When a SCARA arm's elbow overruns its working range of ±140°, something soft must catch the outer arm before metal meets metal. A hardened pin, 16 mm across, stands 20 mm out of the inner link's flat top, 199 mm from the elbow axis. The outer arm's underside passes 10 mm above that top, and its flank runs 82.5 mm from the arm's middle line at the height of contact.

The stop must hold the drive's peak of 127 N m, and soften a runaway estimated at 79 J before the pin takes the rest. At 140° the flank is still 45 mm from the pin's centre. The same piece serves both directions. It works indoors, gets hit by learners, and must be renewed by hand. Yearly need: 400.

A plain polyurethane ring works from every side, so one piece catches the arm both ways. Turned from rod it needs no mould, which suits 400 cheap spares a year.

The outside is 34 mm. The flank then touches when (82.5 + 17)/199 = sin 30°, which is an elbow angle of 150°, 10° past the working range. The bare pin would be met at 153°, so the 9 mm wall is all there is to crush. At contact the lever is 199 x cos 30° = 172 mm, and the drive's peak presses with 127/0.172 = 740 N.

It is 22 mm high: 2 mm more than the pin, and 12 mm above the arm's underside, so the flank meets the ring's side. The bore is 15.5 mm and stretches over the 16 mm pin, which holds it without glue or screw. Chamfers of 0.5 mm start it on the pin; the outer edges have 1.5 mm.

CAD program (build123d, mm):

```python
"""Elbow bumper."""

from build123d import *

LEAD_IN = 0.5
STRETCH = 0.5
BUMPER_D = 34
BUMPER_H = 22
POST_D = 16


def half_section(*points):
    with BuildSketch(Plane.XZ) as section:
        Polygon(*points, align=None)
    return section.sketch


def rim(d, z0, z1, edge=LEAD_IN):
    """Outline of a diameter with both edges chamfered; a negative edge suits a bore."""
    return [(d / 2 - edge, z0), (d / 2, z0 + abs(edge)), (d / 2, z1 - abs(edge)), (d / 2 - edge, z1)]


def turned(outside, inside):
    revolve(half_section(*outside, *inside[::-1]), Axis.Z)


BUMPER = (rim(BUMPER_D, 0, BUMPER_H, 1.5), rim(POST_D - STRETCH, 0, BUMPER_H, -LEAD_IN))

with BuildPart() as bumper:
    turned(*BUMPER)

result = bumper.part
```
